- Stops a pouch battery from rattling in the belly of a toy quadcopter, through vibration and tumbles, without denting it.
- Datum: the centre of the deck's flat underside, nose toward −y.
- The battery's top lies 3 mm below the deck. It is 20 mm wide and runs from y −17 to +9; its long edges are rounded by 2 mm, so the flat part is 16 mm wide.
- Two sets of ribs hang from the deck: one across it at y ±2.3, and one along it forward of y −14. Those across reach 2.6 mm down, 0.4 mm short of the battery.
- A slot for the nose motor's leads, 2 mm wide, pierces the deck on its middle line from y −12.6 to −17.
- The battery is changed often; the pad must stay behind on the deck.
- 100,000 a year.

The gap is 3 mm and will vary with the pouch, so the filler has to be soft over a wide range. Open-cell foam 4 mm thick is squeezed by a quarter and presses lightly over its whole face. A pouch that swells by more than 0.4 mm bears on the ribs across, which no pad can prevent; a swollen battery must be replaced. A moulded spring finger would press on one spot of the pouch.

It measures 14 × 10 mm. The width stays on the battery's 16 mm flat. The length fits between the ribs at y −2.3 and −14, with the pad centred at y −8. Its front edge covers 0.4 mm of the lead slot, which leaves 4 mm open for the leads. Corners of 1 mm are less ready to peel.

Self-adhesive sheet is cut on a steel-rule die, which costs little and suits a plain outline. The adhesive side goes on the deck, so the battery slides out and leaves the pad in place.

The model, in build123d:

```python
"""Battery pad, not yet squeezed. The origin is the middle of its lower face, at y -8, z -4 from the deck's datum; the adhesive face is on top."""

import math
from build123d import *

ADD = Mode.ADD
DRAFT = 1
BATTERY_PAD = (14, 10, 4)


def prism(sketch, z0, z1, draft=DRAFT, mode=ADD):
    """Extrudes a plan from height z0 to z1, up or down. It narrows on its way by the draft; a negative draft widens it."""
    solids = []
    for face in sketch.faces():
        start, end = z0, z1
        if draft < 0:
            face, start, end = Face(face.outer_wire().offset_2d(lean(z1 - z0, -draft), Kind.INTERSECTION)), z1, z0
        face, rise = face if face.normal_at().Z > 0 else -face, (0, 0, abs(end - start))
        solid = Solid.extrude_taper(face, rise, abs(draft)) if draft else Solid.extrude(face, rise)
        solids.append((solid if end > start else solid.mirror(Plane.XY)).moved(Location((0, 0, start))))
    add(solids, mode=mode)


def oblongs(w, l, r, *places):
    with BuildSketch(mode=Mode.PRIVATE) as plan:
        with Locations(*(places or [(0, 0)])):
            RectangleRounded(w, l, r) if r else Rectangle(w, l)
    return plan.sketch


def lean(height, draft=DRAFT):
    return abs(height) * math.tan(math.radians(draft))


def foam_pad(w, l, t):
    with BuildPart() as pad:
        prism(oblongs(w, l, 1), 0, t, 0)
    return pad.part


result = foam_pad(*BATTERY_PAD)
```
